This housing closes one end of an air cylinder and carries the screw that moves the piston by hand.

Datum: the cylinder's end face and bore axis; plus is outward.
- Cylinder: mouth 101.5 mm; M8 threads at ±42 x ±47 mm; end outline 98 x 112 mm with rails on three sides.
- Piston: its rim comes to −3.7 mm. Its hollow is clear within 20 mm of the axis, down to −14.7 mm.
- Piston rod: 9.95 mm, sealed against 8 bar.
- Hand screw: 24 mm diameter, inner end travelling to −5.2 mm; kept from turning by a 6 x 6 mm key at the outer end.
- Thrust washer, 35 x 52 mm, rests at +81 mm.
- Retainer: seats at +70 mm, bore 52.3 mm, four M6 screws on 76 mm, drain at +76 mm below.
- Screw force 7.6 kN either way, 16 Nm on the key.
- Wet rooms; 3,000 a year.

It is a pressure cover and a thrust frame in one, so I cast it in A356 in a gravity die, bore the seats and powder coat the rest.

A central tube houses the screw and holds the rod's gland. The screw's thrust enters at the nose or through the retainer's screws, and crosses a 5 mm end wall. An outer shell, 7.3 mm thick at its foot, ties that wall to a 13 mm flange. With 8 bar inside and 7.6 kN on the screw, the four M8 screws share about 14.7 kN, 3.7 kN each.

The screw needs room to −5.2 mm and the piston leaves room to −14.7 mm. The rod's gland fits between, from −14 to −6 mm, inside the piston's hollow; this saves length. It holds one O-ring.

A pilot, 3 mm long and 0.03 mm a side under the mouth, centres the housing and stops short of the piston's rim. A rebate round it takes the cover seal.

The 52.2 mm nose centres the retainer. Its end face is slotted for the key, and a 4 mm hole below lets water out.

The part in CadQuery (millimetres):

```python
"""Override housing."""

import math
import cadquery as cq

PITCH = {3: 0.5, 4: 0.7, 5: 0.8, 6: 1, 8: 1.25}
HALF_L, HALF_H, BARREL_R, SHOULDER_Y, SHOULDER_Z, TOP_RAIL, FOOT_RAIL = 103, 66, 55, 49, 56, 23, 43.5
PAD_Y = 60
PAD_TOP = -10
TIE_Y = 42
TIE_Z = 47
BORE_R = 50
MOUTH_R = 50.75
CAP_T = 13
TAB_T = 7
CAP_END_R = 51.5
CAP_SEAL_R = 53.25
CAP_SEAL_H = 1.5
CAP_NOTCH_ANGLE, CAP_NOTCH_R, CAP_NOTCH_W, CAP_NOTCH_L = 29, 50.5, 16, 11
HOUSING_X = 173
RETAINER_PCD = 76
GLAND_X, GLAND_D, WALL_X, NOSE_X, NOSE_D, JACK_ROOM = 89, 10.3, 97, 184, 52.2, 24.5
PILOT_R, PILOT_IN_R, PILOT_L = MOUTH_R - 0.03, 48, 3  # centres the housing in the cylinder's mouth
DRAIN_X = 179
DRAIN_D = 4
JACK_KEY = 6
ROD_D = 10


def outline(corners):
    """A sketch from corners (u, v), or (u, v, radius) where they are rounded."""
    points = [c[:2] for c in corners]
    sketch = cq.Sketch().polygon(points + points[:1])
    for u, v, radius in (c for c in corners if len(c) == 3):
        sketch = sketch.vertices(cq.selectors.NearestToPointSelector((u, v, 0))).fillet(radius).reset()
    return sketch


def turned(profile, at=(0, 0, 0)):
    """Revolves corners (radius, height) about the Z of a place."""
    return cq.Workplane("XZ", origin=at).placeSketch(outline(profile)).revolve(360, (0, 0, 0), (0, 1, 0))


def rod(d, z0, z1):
    return cq.Workplane("XY", origin=(0, 0, z0)).circle(d / 2).extrude(z1 - z0)


def groove(r0, r1, z, width):
    return cq.Workplane("XY", origin=(0, 0, z)).circle(r1).circle(r0).extrude(width)


TOP_TAB = [(-TOP_RAIL - 1, SHOULDER_Z - 4), (TOP_RAIL + 1, SHOULDER_Z - 4), (TOP_RAIL, HALF_H, 1.5), (-TOP_RAIL, HALF_H, 1.5)]
FOOT_TAB = [(-FOOT_RAIL, -HALF_H, 1), (FOOT_RAIL, -HALF_H, 1), (FOOT_RAIL, 2 - SHOULDER_Z), (-FOOT_RAIL, 2 - SHOULDER_Z)]
PAD_TAB = [(-PAD_Y, -SHOULDER_Z, 1), (2 - SHOULDER_Y, -SHOULDER_Z), (2 - SHOULDER_Y, PAD_TOP + 3), (-PAD_Y, PAD_TOP, 1)]
TIES = [(TIE_Y, TIE_Z), (-TIE_Y, TIE_Z), (-TIE_Y, -TIE_Z), (TIE_Y, -TIE_Z)]


def cap_shell(length, inside):
    """Flange, tabs and barrel of the override housing."""
    flange = cq.Sketch().rect(2 * SHOULDER_Y, 2 * SHOULDER_Z).vertices().fillet(1.5).reset()
    shell = cq.Workplane("XY").placeSketch(flange).extrude(CAP_T, taper=1.5)
    for tab in (TOP_TAB, FOOT_TAB, PAD_TAB):
        shell = shell.union(cq.Workplane("XY").placeSketch(outline(tab)).extrude(TAB_T, taper=1.5))
    root_r = BARREL_R + 0.3
    shell = shell.union(turned([(0, 0), (root_r, 0), (CAP_END_R, length, 4), (0, length)]))

    def at_barrel_root(edge):
        """Where the barrel's cone meets the flange and the pad."""
        p = edge.positionAt(0.5)
        barrel_r = root_r - (root_r - CAP_END_R) * p.z / length
        return 1 < p.z < CAP_T + 1 and abs(math.hypot(p.x, p.y) - barrel_r) < 0.01

    shell = shell.edges().filter(at_barrel_root).fillet(1.5)
    shell = shell.cut(turned([(0, 0), (inside, 0), (inside - 3, length - 5, 3), (0, length - 5)]))

    spread = 2 * CAP_NOTCH_L * math.tan(math.radians(2))
    notch = (
        cq.Workplane("XY", origin=(CAP_NOTCH_R + 5, 0, length - CAP_NOTCH_L))
        .rect(10, CAP_NOTCH_W)
        .workplane(offset=CAP_NOTCH_L)
        .rect(10 + spread, CAP_NOTCH_W + spread)
        .loft(ruled=True)
    )
    shell = shell.cut(notch.rotate((0, 0, 0), (0, 0, 1), 180 + CAP_NOTCH_ANGLE))
    for u, v in TIES:
        shell = shell.cut(turned([(0, 0), (4.3, 0), (4.9, CAP_T), (0, CAP_T)], (u, v, 0)))
    return shell


def boss_section(z, inset):
    """A boss on the X axis: round towards the middle, bounded by the bore outside."""
    x, r, outer = RETAINER_PCD / 2, 7 - inset, BORE_R - inset
    end = math.sqrt(outer**2 - r**2)
    return (
        cq.Workplane("XY", origin=(0, 0, z))
        .moveTo(x, r)
        .threePointArc((x - r, 0), (x, -r))
        .lineTo(end, -r)
        .threePointArc((outer, 0), (end, r))
        .close()
        .val()
    )


HOUSING_L, NOSE_Z, GLAND_Z, WALL_Z = (x - HALF_L for x in (HOUSING_X, NOSE_X, GLAND_X, WALL_X))
PILOT = [(PILOT_R - 0.4, -PILOT_L), (PILOT_R, 0.4 - PILOT_L), (PILOT_R, 0)]

housing = cap_shell(HOUSING_L, PILOT_IN_R)
housing = housing.union(turned([(PILOT_IN_R + 0.2, -PILOT_L), *PILOT, (PILOT_IN_R, 0)]))
housing = housing.union(
    turned([(0, GLAND_Z), (16.5, GLAND_Z, 1.5), (18, HOUSING_L - 12), (23, HOUSING_L - 4), (NOSE_D / 2, HOUSING_L - 4), (NOSE_D / 2, NOSE_Z), (0, NOSE_Z)])
)

# bosses for the retainer's screws
boss = cq.Workplane(
    obj=cq.Solid.makeLoft(
        [boss_section(HOUSING_L - 4, 0), boss_section(HOUSING_L - 22, 18 * math.tan(math.radians(2)))], True
    )
)
for angle in (45, 135, 225, 315):
    housing = housing.union(boss.rotate((0, 0, 0), (0, 0, 1), angle))

housing = housing.cut(groove(PILOT_R, CAP_SEAL_R, 0, CAP_SEAL_H))
housing = housing.cut(rod(GLAND_D, GLAND_Z, WALL_Z))
housing = housing.cut(groove(GLAND_D / 2, ROD_D / 2 + 1.6, GLAND_Z + 2.5, 2.65))
housing = housing.cut(rod(JACK_ROOM, WALL_Z, NOSE_Z))
housing = housing.cut(
    cq.Workplane("XY", origin=(0, NOSE_D / 2, NOSE_Z - JACK_KEY)).rect(JACK_KEY, NOSE_D).extrude(JACK_KEY)
)

# retainer taps, with their drill points, and threads at the major diameter
size, thread = 6, 15
drill_r = round(size - PITCH[size] + 0.01, 1) / 2
depth = thread + 2 * PITCH[size]
tap = [(0, -depth - 0.6 * drill_r), (drill_r, -depth), (drill_r, -thread), (size / 2, -thread), (size / 2, 0), (0, 0)]
for angle in (45, 135, 225, 315):
    housing = housing.cut(turned(tap, (RETAINER_PCD / 2, 0, HOUSING_L)).rotate((0, 0, 0), (0, 0, 1), angle))

nose_drain = (
    cq.Workplane("XZ", origin=(0, -NOSE_D / 2, DRAIN_X - HALF_L))
    .circle(DRAIN_D / 2)
    .extrude(-((NOSE_D - JACK_ROOM) / 2 + 1))
)
housing = housing.cut(nose_drain)

result = housing
```
